- One of two upright lengthwise sheets in the welded frame of a pallet-carrying robot. Datum: y from mid-length, z above the floor.
- Stands on a floor plate, top at z 33, between end walls whose inner faces are at y ±587.
- Three 3 mm cross ribs meet it at y -345, 120 and 345; a bulkhead butts on it at y 62.
- At each end a 6 mm bumper ledge is lapped and welded on its outer face, from y ±556 out through the end wall, z 33 to 54. It carries a foot set on the bumper, 800 N.
- Two 4 mm lift seats, 72 long, join it at y ±382.5, z 151. Each brings up to 1.8 kN down, shared with a rib.
- A 60 mm square lift motor passes through crosswise, axis at y -486, z 215. It comes in from above with the lift.
- Two M8 limit switches on the lift reach through the sheet at y -356 and -295, z 185. They are fitted and set from its inner side once the lift is in.
- Cable bundles cross at y -515, -222 and -10, around z 95. Grommets for 20 mm holes sit at (-240, 240) and (500, 248); M4 cable clips at (70, 106) and (563, 148).
- The deck's underside is at z 291. Through an opening in it the lift's hollow beam comes down over the sheet, its lower edge to z 271, or 260 at the hard stop, where the edge passes beside the rear grommet.
- Dry, indoors; 240 a year.

A tall thin sheet carries the seat loads on edge, so 3 mm mild steel is enough. It is laser-cut, tapped M4 for the clips, welded and coated with the frame.

The sheet runs from z 33 to 240. Tabs 30 mm long fit slots in the floor plate and end walls, and stand out 2.5 mm, so they end inside a 3 mm sheet. Slots with 0.25 mm of play take the ribs and seats. The parts thus place each other for welding.

The motor's opening is 88 mm long and open at the top, so the complete lift can be lowered in. Below it, 44 mm of sheet remains above the front cable port and 22 mm under it. The three ports are 80 mm high with 15 mm corners, which an edging strip can follow. Two small ears raise the top edge round the grommet holes. Further windows save weight and leave a band between z 135 and 162, broken only by the seats' slots and a clip hole. The window above the band from y -410 to -250 also lets the limit switches through, so it must stay.

The model, in build123d:

```python
"""Spine web, drawn flat: x is the brief's y, y is its z (height above the floor), and the thickness is along z."""

from build123d import *

ENDS = (-1, 1)  # front, rear
DECK_Z = 291
SHEET = 3
FLOOR_Z = 30
FLOOR_TOP = FLOOR_Z + SHEET
WALL_Y = 587
WEB_TOP = 240
WEB_TABS, TAB, TAB_PLAY, RIB_TAB_Z = (-480, -200, 200, 480), 30, 0.25, 95
END_TABS_Z = (55, 200)
RIBS_Y = (-345, 120, 345)
LEAD_HOLE = 20
LOOM_AT = (142, 88)
CLIP_EAR = 18
LOOM_CLIPS = ((70, LOOM_AT[1], 90), (545, 148, 0))  # on the webs: y, z and the way to the screw
WEB_LEADS = ((-240, 240), (500, 248))
LONG_PORT, SHORT_PORT, PORT_R = (195, 80), (90, 80), 15  # edged windows for cables
LONG_PORT_Y = -222
SHORT_PORTS_Y = (-515, -10)
PORT_Z = 95
SEAT_T = 4
SEAT_LENGTH = 72
FOOT_Z = 185
TROUGH_Z = 153
THRUST_Y = -386
THRUST_LENGTH = 54
WORM_AT = (45, -46, 30)
Z = Vector(0, 0, 1)
CUT = Mode.SUBTRACT


def holes(points, d):
    with Locations(*points):
        Circle(d / 2, mode=CUT)


def tabs(points, angle=0, length=TAB):
    """On an edge that runs at this angle; they end just inside the sheet that takes them."""
    with Locations(*points):
        Rectangle(length, 2 * SHEET - 1, rotation=angle)


def tab_slots(points, angle=0, length=TAB, thickness=SHEET):
    with Locations(*points):
        Rectangle(length + TAB_PLAY, thickness + TAB_PLAY, rotation=angle, mode=CUT)


def window(us, vs, radius, mode=CUT):
    with Locations((sum(us) / 2, sum(vs) / 2)):
        size = abs(us[1] - us[0]), abs(vs[1] - vs[0])
        RectangleRounded(*size, radius, mode=mode) if radius else Rectangle(*size, mode=mode)


def plate(sketch, thickness):
    with BuildPart() as piece:
        extrude(sketch.sketch, amount=thickness, dir=Z)
    return piece.part


motor_y = THRUST_Y - THRUST_LENGTH + WORM_AT[1]
with BuildSketch() as flat:
    window((-WALL_Y, WALL_Y), (FLOOR_TOP, WEB_TOP), 0, Mode.ADD)
    tabs([(y, FLOOR_TOP) for y in WEB_TABS])
    tabs([(e * WALL_Y, z) for e in ENDS for z in END_TABS_Z], 90)
    window((motor_y - 40, motor_y + 48), (FOOT_Z - 6, DECK_Z), 8)
    for y, size in [(LONG_PORT_Y, LONG_PORT)] + [(y, SHORT_PORT) for y in SHORT_PORTS_Y]:
        with Locations((y, PORT_Z)):
            RectangleRounded(*size, PORT_R, mode=CUT)
    with Locations(*WEB_LEADS):
        RectangleRounded(36, 30, 6)
        Circle(LEAD_HOLE / 2, mode=CUT)
    for ys in ((-445, -370), (145, 320), (370, 560)):
        window(ys, (55, 135), 15)
    for ys in ((-410, -250), (-225, -90), (-65, 40), (85, 320), (370, 560)):
        window(ys, (162, 220), 15)
    tab_slots([(y, RIB_TAB_Z) for y in RIBS_Y], 90)
    tab_slots([(e * (RIBS_Y[2] + (SHEET + SEAT_LENGTH) / 2), TROUGH_Z - SEAT_T / 2) for e in ENDS], thickness=SEAT_T)
    holes([Pos(y, z) * Rot(0, 0, way) * Pos(CLIP_EAR, 0) for y, z, way in LOOM_CLIPS], 4)

result = plate(flat, SHEET)
```
